- Purpose: carry seven spring probes for servo motor power, 630 V and 20 A, on the robot side of a tool changer.
- Heights are from the robot half's face, plus towards the tool.
- Probes: centre (earth) and six on an 8.3 mm radius. Barrel 4.2 mm, stepping to a 3 mm shank at −12; tails end at −21. Free tips at +5, earth at +6; they must lie below the block's surface.
- Tool pins: 4 mm diameter, reaching down to +4. Opposing block face at +9.
- Creepage between neighbouring contacts: at least 10 mm, front and back.
- Housing: 30 mm recess, shoulder at −13, clamped at −10; 26.4 mm bore from there to −17, open space behind. A 2.5 mm dowel sits 15.4 mm off the axis.
- O-ring 24 x 1.5 in the bore; V-ring for a 26 mm shaft in front.
- 500 a year.

Creepage decides the shape. On a flat face, contacts 8.3 mm apart could never have 10 mm of surface between them, so each one stands in a well. In front, wells of 7 mm diameter and 4 mm depth give 2.8 + 8 + 1.3 = 12 mm. At the back, 6 mm wells, 3 mm deep, give 3 + 6 + 2.3 = 11 mm. The back wells are also why the block runs on to −20, past the housing's wall.

The front face at +7.5 hides the live tips by 2.5 mm. The tool's 4 mm pins enter the wells with 1.5 mm of room all round.

Each hole is 4.25 mm down to −12 and 3.05 mm beyond; the step takes the probe's spring force. A 3 mm flange with a dowel notch seats and clocks the 26 mm body, and a groove in the tail takes the O-ring.

It is turned from phenolic laminate rod and drilled. The 1.3 mm walls between front wells call for sharp tools and light cuts.

The part in CadQuery (millimetres):

```python
"""Master power block."""

import math
import cadquery as cq


def ring_of(radius, angles):
    """Points on a circle about the z axis."""
    return [(radius * math.cos(math.radians(a)), radius * math.sin(math.radians(a))) for a in angles]


LEAD_IN = 0.5
DOWEL_PLAY = 0.05
FACE_GROOVE = 2
FACE_GROOVE_DEPTH = 1.15
BLOCK_D, BLOCK_FLANGE_D, BLOCK_FLANGE, BLOCK_SEAT, FRONT_WALL = 26, 30, 3, -13, -17
BLOCK_TAIL_D, BLOCK_PLAY = BLOCK_D + 0.4, 0.05
BLOCK_SEAL_Z = -15
KEY_D = 2.5
KEY_AT = 15.4
BLOCK_FACE = 7.5  # the master's is the live side: its probes lie under the face, out of a finger's reach
POWER_PINS = [(0, 0), *ring_of(8.3, range(0, 360, 60))]
POWER_D = 4
SHANK = 3  # the step down to it sets a pin's or probe's height and takes its force
PROBE_EXTRA, PROBE_SEAT, BOND = 0.2, -12, 0.05  # a probe's barrel over its plunger, and its step; room for the epoxy that seals pins and probes
FRONT_WELL, BACK_WELL = (7, 4), (6, 3)  # diameter, depth
BLOCK_END = FRONT_WALL - BACK_WELL[1]


def groove(outer_r, root_r, z, width):
    """The corners of an outside groove about z, from top to bottom."""
    return [(outer_r, z + width / 2), (root_r, z + width / 2), (root_r, z - width / 2), (outer_r, z - width / 2)]


def block_section():
    r, flange, top = BLOCK_D / 2, (BLOCK_FLANGE_D - BLOCK_PLAY) / 2, BLOCK_SEAT + BLOCK_FLANGE
    face, end = BLOCK_FACE, BLOCK_END
    return [(0, face), (r - LEAD_IN, face), (r, face - LEAD_IN), (r, top), (flange, top), (flange, BLOCK_SEAT + LEAD_IN), (flange - LEAD_IN, BLOCK_SEAT),
            (r, BLOCK_SEAT), *groove(r, BLOCK_TAIL_D / 2 - FACE_GROOVE_DEPTH, BLOCK_SEAL_Z, FACE_GROOVE), (r, end + LEAD_IN), (r - LEAD_IN, end), (0, end)]


block = (
    cq.Workplane("XZ")
    .polyline(block_section())
    .close()
    .revolve(360, (0, 0, 0), (0, 1, 0))
    .copyWorkplane(cq.Workplane("XY", origin=(0, 0, BLOCK_FACE)))
    .pushPoints(POWER_PINS)
    .hole(SHANK + BOND)
    .pushPoints(POWER_PINS)
    .hole(POWER_D + PROBE_EXTRA + BOND, BLOCK_FACE - PROBE_SEAT)
    .pushPoints(POWER_PINS)
    .hole(*FRONT_WELL)
)

back_wells = (
    cq.Workplane("XY", origin=(0, 0, BLOCK_END))
    .pushPoints(POWER_PINS)
    .circle(BACK_WELL[0] / 2)
    .extrude(BACK_WELL[1])
)
key = (
    cq.Workplane("XY", origin=(0, KEY_AT, BLOCK_SEAT))
    .circle((KEY_D + DOWEL_PLAY) / 2)
    .extrude(BLOCK_FLANGE)
)

result = block.cut(back_wells).cut(key)
```
